Inside a hollow ram, the moving end of a drag chain hangs below the ram's top plate. It needs a support that goes in from above with the chain already attached. Datum: ram axis, and the top plate's upper face (mm).

- Top plate, 12 thick: window from x = -56 to 34, 49 wide about y = 4. M5 threads at x = 46, y = -5 and 13.
- Chain end: 46 wide; its flat back is at x = 27, facing +x. Clearance holes for M4 at y = -5 and 13, 92 and 110 below the datum. Its base is 4 thick and can be reached only from the chain's side.
- Ram's inner rib: at x = 32, for y = ±9.5.
- Load: chain, cables and hose, about 20 N down with acceleration, along the chain's centreline 18 from its back.
- Indoors, in oil mist.
- Annual quantity: 200.

Only 5 mm lies between the chain's back and the ram's rib, so the support must be thin and still hold a thread. Steel of 3 mm gives an M4 screw four turns and leaves 2 mm to the rib. An M4 x 8 screw then ends 1 mm short of it.

The part is an angle, laser-cut from S235 and bent once. Its leg reaches 118 mm down, 8 mm past the lower screws. Its flange is 28 mm long and rests on the top plate, with two clearance holes for the M5 screws. At 34 mm wide it drops through the 49 mm window.

The load acts 37 mm from the M5 screws: 20 × 37 = 740 N mm. Through the two holes, 23 mm of width remains, with a section modulus of 34.5 mm³, so the stress is 21 MPa. The inside bend radius of 3 mm clears the window's edge by 1 mm. Zinc plating protects it from rust.

The part in CadQuery (millimetres):

```python
"""Chain hanger. Its origin is at the brief's x = 27, y = 4, on the top plate's upper face; +y here is the brief's +x, and +x here is the brief's -y."""

import cadquery as cq

CLEARANCE = {3: 3.4, 4: 4.5, 5: 5.5, 6: 6.6, 8: 9, 10: 11, 16: 17}
RAM_L = 1230
TOOL_T = 15
RAM_TOP = TOOL_T + RAM_L
TOP_T = 12
Z_CHAIN = dict(pitch=44, high=36, wide=46, inner=30, radius=48, links=25, cap=12, end=80, teeth=(-6, 6),
               span=155, guided=352, lean=2, slack=(108, 180), taut=(104, 153))
Z_END_SCREWS = [(Z_CHAIN["end"] - back, s * 9) for back in (26, 8) for s in (-1, 1)]  # from the end pivot
HANGER_T = 3  # bent at a radius of its thickness
Z_CHAIN_MOVING = 1219
HANGER_W = 34
HANGER_FLANGE = 28
HANGER_LEG, HANGER_SCREWS = RAM_TOP + TOP_T - Z_CHAIN_MOVING + Z_CHAIN["end"], [(-9, 19), (9, 19)]


def folded(t, leg, flange):
    """The section of a bent sheet (y, z), its leg down and its flange along +y."""
    return (
        cq.Workplane("YZ", origin=(-HANGER_W / 2, 0, 0))
        .moveTo(0, -leg)
        .lineTo(0, -t)
        .tangentArcPoint((2 * t, t), relative=False)
        .lineTo(flange, t)
        .lineTo(flange, 0)
        .lineTo(2 * t, 0)
        .tangentArcPoint((t, -t), relative=False)
        .lineTo(t, -leg)
        .close()
    )


HANGER_CHAIN_HOLES = [(y, Z_CHAIN["end"] - HANGER_LEG - x) for x, y in Z_END_SCREWS]

hanger = (
    folded(HANGER_T, HANGER_LEG, HANGER_FLANGE)
    .extrude(HANGER_W)
    .copyWorkplane(cq.Workplane("XY", origin=(0, 0, HANGER_T)))
    .pushPoints(HANGER_SCREWS)
    .hole(CLEARANCE[5])
    .copyWorkplane(cq.Workplane("XZ"))
    .pushPoints(HANGER_CHAIN_HOLES)
    .hole(4)  # M4, tapped right through
)

result = hanger
```
